Rear plate of a small steering gearbox in a toy car; 100,000 a year.

Datum: output shaft axis, in the plane where the front frame's posts end. Sizes are (across, up), depth plus toward the motor, in mm.

- Posts with holes for 2.6 mm screws at (-12.5, 0) and (6, -31).
- 130-size motor at (10.3, -16.1), behind the plate: can 15 x 20, 25 long, with a 6 mm boss on its face. It has no screws.
- Gear pins, 2 mm, at (0, -16.1), ending at depth 1.9, and at (-9.9, -13.4), ending at 2.8. They must not creep out.
- The gear on the second pin has its back at depth -3.75; the first pin's gear, 16.6 across, turns in front of the plate.
- Angle sensor: 12 x 11 x 2.1, round the 4 mm output shaft, on the rear face. Its body runs from -6.5 to 5.5 across, and a rib of the housing's cover keeps it from backing out.
- Load: up to 10 N across a pin's end. Warm motor, greased gears.

One moulding in PA6 places motor, sensor and both pins to each other, so at this end the gear centres come from a single tool.

The plate is 2.2 mm thick. As the motor has no screws, a sleeve 8 mm long grips its can. The sleeve is 0.1 mm tight on each side at the plate and eases toward its mouth, and its two flats keep the motor from turning.

The pins end in blind bosses, which leave 0.6 mm of end play and a closed floor, so no pin can wander out. At 10 N on 2 x 1.9 mm the pressure is under 3 MPa.

A low rim forms a pocket for the sensor's body. In front, a boss reaches to the second gear's back and keeps it in place. Half of that boss is cut away, because the first pin's gear sweeps through there.

CAD program (FreeCAD, mm):

```python
"""Steering plate. Rear plate, with the sleeve that grips the motor, the pocket for the angle sensor and blind bosses that keep both pins in.
The brief's datum lies at x 20, y -4.7, z 38 here: x runs across, z up, and y is the depth, plus toward the motor."""

import math
import FreeCAD as App
import Part
from FreeCAD import Vector

DRAFT = 1.0
CORE_DRAFT = 0.6
CLEAR = 2.9
PIN_D, PIN_L = 2, 20  # both gear pins
STEER_STAGE = (0.5, 9, 32)
SECTOR_STAGE = (0.7, 8, 38)
OUTPUT = (20, 38)
STEER_ANGLES = (-90, 165, 0)
STEER_FACE, STEER_PLATE, STEER_POSTS = (-21.9, -20.2), (-4.7, -2.5), [(7.5, 38), (26, 7)]
SERVO_D = 20
SERVO_FLATS = 15
SERVO_SLEEVE = 8
SENSOR = (-6.5, 5.5, -5.5, 5.5)
SENSOR_SHAFT = 4


def polar(centre, r, degrees):
    return (centre[0] + r * math.cos(math.radians(degrees)), centre[1] + r * math.sin(math.radians(degrees)))


def rect(u0, u1, v0, v1, y, inset=0):
    """A rectangle at depth y, moved inward by inset."""
    u0, u1, v0, v1 = u0 + inset, u1 - inset, v0 + inset, v1 - inset
    return Part.makePolygon([Vector(u0, y, v0), Vector(u1, y, v0), Vector(u1, y, v1), Vector(u0, y, v1), Vector(u0, y, v0)])


def contour(corners, y):
    """A closed outline at depth y through corners (u, v, radius)."""
    points, bends = [Vector(u, y, v) for u, v, _ in corners], []
    for k, (p, corner) in enumerate(zip(points, corners)):
        r = corner[2]
        a, b = (p - points[k - 1]).normalize(), (points[(k + 1) % len(points)] - p).normalize()
        run = r * a.cross(b).Length / (1 + a.dot(b))
        bends.append([p - a * run, p + (b - a).normalize() * (math.hypot(r, run) - r), p + b * run])
    edges = []
    for bend, after in zip(bends, bends[1:] + bends[:1]):
        edges.append(Part.Arc(*bend).toShape())
        edges.append(Part.LineSegment(bend[-1], after[0]).toShape())
    return Part.Wire(edges)


def taper(a, b, draft):
    """How far a wall from a to b leans in. Walls up to 3 mm stand straight."""
    return abs(b - a) * math.tan(math.radians((DRAFT if abs(b - a) > 3.01 else 0) if draft is None else draft))


def slab(sides, a, b, draft=None, inset=0):
    """A rectangular prism from a to b that narrows toward b."""
    lean = taper(a, b, draft)
    if not lean:
        return Part.Face(rect(*sides, a, inset)).extrude(Vector(0, b - a, 0))
    return Part.makeLoft([rect(*sides, a, inset), rect(*sides, b, inset + lean)], True, True)


def peg(d, at, a, b, draft=None):
    """A round prism from a to b that narrows toward b."""
    lean, base, way = taper(a, b, draft), Vector(at[0], a, at[1]), Vector(0, b - a, 0)
    if not lean:
        return Part.makeCylinder(d / 2, abs(b - a), base, way)
    return Part.makeCone(d / 2, d / 2 - lean, abs(b - a), base, way)


def centres(stage):
    return stage[0] * (stage[1] + stage[2]) / 2


STEER_A = polar(OUTPUT, centres(SECTOR_STAGE), STEER_ANGLES[0])  # the first and the last gear share this pin
STEER_B, SERVO_AT = (polar(STEER_A, centres(STEER_STAGE), angle) for angle in STEER_ANGLES[1:])
A_Y = STEER_PLATE[0] - 0.15
STEER_PINS = [(STEER_A, STEER_FACE[0] - 0.9), (STEER_B, STEER_FACE[0])]  # place and front end; the first reaches 0.9 mm further into the front frame
B_Y = A_Y - 3.6


def servo_can(grow, a, b, draft=0):
    """The section of a 130-size motor, standing on edge."""
    flats = (SERVO_AT[0] - SERVO_FLATS / 2 - grow, SERVO_AT[0] + SERVO_FLATS / 2 + grow, 0, 50)
    return peg(SERVO_D + 2 * grow, SERVO_AT, a, b, draft).common(slab(flats, a, b, draft))


a, b = STEER_PLATE
sensor = (OUTPUT[0] + SENSOR[0], OUTPUT[0] + SENSOR[1], OUTPUT[1] + SENSOR[2], OUTPUT[1] + SENSOR[3])
outline = [(3.8, 41.6, 3), (3.8, 22, 3), (21.2, 16, 3), (22, 3.4, 3), (30, 3.4, 3), (39, 13, 4), (39, 31, 4), (28, 44.8, 2), (11, 44.8, 2)]

plate = Part.Face(contour(outline, a)).extrude(Vector(0, b - a, 0))
plate = plate.fuse(servo_can(1.1, b, b + SERVO_SLEEVE, CORE_DRAFT))
plate = plate.fuse(slab(sensor, b, b + 1.4, inset=-1.1)).removeSplitter()
plate = plate.cut(servo_can(-0.1, b, b + SERVO_SLEEVE + 1, -CORE_DRAFT))
plate = plate.cut(slab(sensor, b, b + SERVO_SLEEVE + 1, -CORE_DRAFT, -0.05))
plate = plate.fuse(peg(4.6, STEER_B, a, B_Y + 0.15).cut(slab((STEER_B[0], 30, 0, 50), a, a - 4, -DRAFT)))
plate = plate.cut(peg(6.2, SERVO_AT, a, b, 0))
plate = plate.cut(peg(SENSOR_SHAFT + 0.2, OUTPUT, a, b, 0))
for at, front in STEER_PINS:
    plate = plate.fuse(peg(4.8, at, b, front + PIN_L + 1.5)).removeSplitter()
    plate = plate.cut(peg(PIN_D + 0.06, at, a - 4, front + PIN_L + 0.6, 0))
for at in STEER_POSTS:
    plate = plate.cut(peg(CLEAR, at, a, b, 0))

result = plate.removeSplitter()
Part.show(result)
```
